A pallet fork is a steel channel, open below: 180 wide, 70 deep, 8 thick, inside bends of 18, 1,095 long. It is welded to a heel bar 20 thick. Alone it is too highly stressed at the heel, so we want a stiffener along each flange. Each fork has two, each truck four; 1,600 a year.

Each fork carries 6.87 kN, spread over 1,200 mm with its centre 600 from the heel, for 200,000 lifts. When the fork is down, a fixed leg lies inside it, leaving 22 mm to one flange and 17 to the other. Keep at least 5 mm clear of the leg. Nothing may hang below the flanges. The same piece should serve all four places, and its joint to the heel bar must be sound through its full thickness.

The heel sees 6.87 kN × 0.6 m = 4.12 kN m. The bare channel has 209 MPa at its lower edges, poor for a welded root. Steel helps most low down, so the rib is a bar on edge against the flange, 42 high. It starts where the bend ends, 26 below the top, and stops 2 above the flange's edge. With two ribs 10 thick, the lower edges drop to 112 MPa. Ten also suits the leg: 7 mm stays free on the tight side.

The moment falls quickly toward the tip and is down to 31% halfway. From there the lower edge rises, and the rib is 21 high at its end, 1,060 out.

It is laser-cut from S355. Both sides of the root are ground to 45° bevels of 4.5 mm, leaving a 1 mm root face, so welds from both sides meet in the middle. The flange would cover one of the bevels, so the ribs are welded to the heel bar first, and the weld on that side is dressed flush. Then the fork is set over them and welded to the bar and the ribs. The rib is symmetrical through its thickness and fits either flange.

The model, in OpenSCAD:

```openscad
// Fork rib. X runs from the heel bar toward the tip, Z up from the rib's lower edge at the root, 68 below the fork's top; Y is centred on the thickness.

$fn = 96;

fork_rib_l = 1060;
fork_rib_h = 42;
fork_rib_t = 10;
root_face = 1;  // what the two 45 degree weld bevels leave of the rib's root
rib_bevel = (fork_rib_t - root_face) / 2;
eps = 0.01;

module fork_rib_blank() {
    rotate([90, 0, 0])
        linear_extrude(height = fork_rib_t, center = true)
            polygon([
                [0, 0],
                [fork_rib_l / 2, 0],
                [fork_rib_l, fork_rib_h / 2],
                [fork_rib_l, fork_rib_h],
                [0, fork_rib_h]
            ]);
}

module root_bevel() {
    translate([0, 0, -eps])
        linear_extrude(height = fork_rib_h + 2 * eps)
            polygon([
                [-eps, root_face / 2 - eps],
                [rib_bevel + eps, fork_rib_t / 2 + eps],
                [-eps, fork_rib_t / 2 + eps]
            ]);
}

module fork_rib() {
    difference() {
        fork_rib_blank();
        root_bevel();
        mirror([0, 1, 0]) root_bevel();
    }
}

fork_rib();
```
